This is the insulating body of a small 250 V cartridge fuse. Heights are from its lower end.

- End discs lie against both ends, 36.3 mm apart. Their dishes, 6.8 mm across, enter the bore.
- Metal caps of 9.54 mm inside diameter slide over both ends. Their rims, at 8.7 and 27.6 mm, are pressed 0.13 mm into the body all round and about 0.35 mm at ten notches. Each cap must bear a 150 N pull.
- A unit 5.9 mm across enters from below. Its 6.8 mm barrier must stop with its top at 13.3 mm, against 1.05 N upwards. The barrier has a slot at 0°, which must stay clear.
- A bar 0.8 mm thick, 1.2 high and 9.2 long lies across the top end, along 90°, with its underside at 34.5 mm. It is pulled down with 1.05 N.
- Quartz sand fills the bore below the barrier. Short circuits of up to 100 A at 250 V and 10 kA at 125 V are broken in it, and overloads in the air above the barrier. The body must not burst, and must still insulate afterwards.
- Temperature: 95 °C steady, about 133 °C for minutes, and above 227 °C at the ends for about a second, while the caps are soldered.
- 2,000,000 a year.

The body must insulate, stay firm when warm, accept a crimp and hold in the arc. Paper-phenolic laminate does the first two and comes as tube, so each piece is sawn to 36.3 mm, slit and dented. Circuit boards of the same laminate are soldered, so the ends stand their second of heat. How well it takes pressing without cracks has to be tested. So has whether it stays whole and still insulates after a short circuit and after an overload: an arc can char the bore, and char conducts.

The outside is 9.4 mm, which leaves 0.07 mm a side in the caps. The 7 mm bore clears the 6.8 mm barrier and dishes. At the crimp more than 25 mm² of wall remains, so 150 N gives less than 6 MPa.

Four dents, 0.4 mm deep, stop the barrier. They leave 6.2 mm clear, so the 5.9 mm unit passes and the barrier catches by 0.3 mm. They sit at 45° to the barrier's slot. Each has a square lower face and fades out upwards over 2 mm.

The bar slides into a slit 0.9 mm wide and 1.8 mm deep. The drawn shape also shows the marks of both crimps, with the bore pressed in by 0.2 mm.

CAD program (CadQuery, mm):

```python
"""Tube."""

import cadquery as cq

LENGTH = 38.1
CAP_D, CAP_L, CAP_T, CAP_R = 10.3, 9.6, 0.38, 1.2
ROLL_L, ROLL_IN, ROLL_R = 1.1, 0.2, 3  # the rim is rolled into the tube
NOTCHES, NOTCH_L, NOTCH_R, NOTCH_TAPER = 10, 1.7, 0.2, 0.25  # pointed crimps: radius at the point, depth a mm
NOTCH_TURNS = 9, 14  # lower and upper ferrule
TUBE_D = 9.4
TUBE_L, BORE = 36.3, 7
SLIT_W, SLIT_DEEP = 0.9, 1.8  # sawn across one end for the bar
DENTS, DENT_W, DENT_L, DENT_IN = 4, 1.6, 2, 0.4  # seats of the barrier
BULGE_L, BULGE_IN = 1.6, 0.2
SEAT_Z = 14.2  # top of the barrier, from the lower end of the whole fuse, which is TUBE_Z below the tube's
TUBE_Z = (LENGTH - TUBE_L) / 2
ENDS = [cq.Location(), cq.Location((0, 0, LENGTH), (180, 0, 0))]
CAP_PLACES = [cq.Location((0, 0, 0), (0, 0, turn)) * end for turn, end in zip(NOTCH_TURNS, ENDS)]


def cap_form(inset):
    """What a crimped ferrule's outside (inset 0) or inside (one wall) encloses."""
    r = CAP_D / 2 - inset
    form = (
        cq.Workplane("XZ")
        .polyline([(0, inset), (r, inset), (r, CAP_L - ROLL_L), (r - ROLL_IN, CAP_L), (0, CAP_L)])
        .close()
        .revolve(360, (0, 0, 0), (0, 1, 0))
        .edges(cq.selectors.NearestToPointSelector((0, 0, CAP_L - ROLL_L)))
        .fillet(ROLL_R - inset)
        .edges("<Z")
        .fillet(CAP_R - inset)
    )
    point = cq.Vector(0, 0, CAP_L - NOTCH_L - (NOTCH_R + inset) / NOTCH_TAPER)
    notch = cq.Solid.makeCone(0, NOTCH_TAPER * CAP_L / 2, CAP_L / 2, point)
    notches = (
        cq.Workplane("XY")
        .polarArray(CAP_D / 2 + NOTCH_R, 90, 360, NOTCHES)
        .eachpoint(lambda place: notch.moved(place))
    )
    return form.cut(notches)


def make_ferrule():
    return cap_form(0).cut(cap_form(CAP_T))


def make_dents(r):
    """Wedges that reach DENT_IN inside radius r."""
    dent = (
        cq.Workplane("XZ")
        .moveTo(r - DENT_IN, SEAT_Z - TUBE_Z)
        .line(2 * DENT_IN, 0)
        .line(0, 2 * DENT_L)
        .close()
        .extrude(DENT_W / 2, both=True)
        .val()
    )
    return (
        cq.Workplane("XY")
        .polarArray(0, 180 / DENTS, 360, DENTS)
        .eachpoint(lambda place: dent.moved(place))
    )


tube = cq.Workplane("XY").circle(TUBE_D / 2).circle(BORE / 2).extrude(TUBE_L)
tube = tube.cut(
    cq.Workplane("XY", origin=(0, 0, TUBE_L)).rect(SLIT_W, 2 * TUBE_D).extrude(-SLIT_DEEP)
)
tube = tube.union(make_dents(BORE / 2)).cut(make_dents(TUBE_D / 2))

bulge_gap = LENGTH - 2 * CAP_L + BULGE_L / 2
for z in (TUBE_L - bulge_gap) / 2, (TUBE_L + bulge_gap) / 2:
    bulge = (
        cq.Workplane("XZ", origin=(0, 0, z))
        .polyline([
            (BORE / 2 - BULGE_IN, 0),
            (BORE / 2 + BULGE_IN, -BULGE_L),
            (BORE / 2 + BULGE_IN, BULGE_L),
        ])
        .close()
        .revolve(360, (0, 0, 0), (0, 1, 0))
    )
    tube = tube.union(bulge)

ferrule = make_ferrule().val()
for place in CAP_PLACES:
    tube = tube.cut(cq.Workplane(obj=ferrule.moved(cq.Location((0, 0, -TUBE_Z)) * place)))

result = tube
```
